- Closes the top of an upright monitor pole and gives a small monitor something to pivot on.
- Pole: round steel tube, 35 mm outside, 2.5 mm wall. The cap is welded on, and the joint is in plain sight.
- Arm of a second, larger monitor: its slit collar, 35.1 mm bore, is slipped over the finished cap from above and clamped lower down the pole.
- Monitor bracket: 3 mm steel, lying flat on the cap, held by one M8 × 16 screw on the pole's axis. The user turns the monitor about this screw.
- Load: monitor and bracket under 1.5 kg, plus an occasional 100 N push by hand.
- Indoors, painted together with the pole.
- Quantity: 100 a year.

The pole's open end needs a thread on its axis, and a plain steel disc gives that with one weld. I laser-cut it from 8 mm S235 plate and tap it in a jig.

Its diameter is the pole's own 35 mm. The edges lie flush, so the weld can run round the outside and be dressed smooth. It is dressed right down to 35 mm, because the arm's collar has only 0.1 mm of play on the bare diameter and must pass over it. Paint takes up even that: a coat of 0.06 mm adds 0.12 mm to the diameter. So the collar is held open with a wedge in its slit while it slides down, before its clamping screw goes in.

The thickness comes from the thread. Eight millimetres is one full diameter of M8, enough in steel for a pivot screw that is loosened and tightened again. The M8 × 16 screw passes 3 mm of bracket and has 13 mm left, so the thread goes right through and the screw's end stands free inside the tube.

The model, in CadQuery:

```python
"""Pole cap."""

import cadquery as cq

POLE_D = 35
FLANGE_T = 8

result = (
    cq.Workplane("XY")
    .circle(POLE_D / 2)
    .circle(8 / 2)
    .extrude(FLANGE_T)
)
```
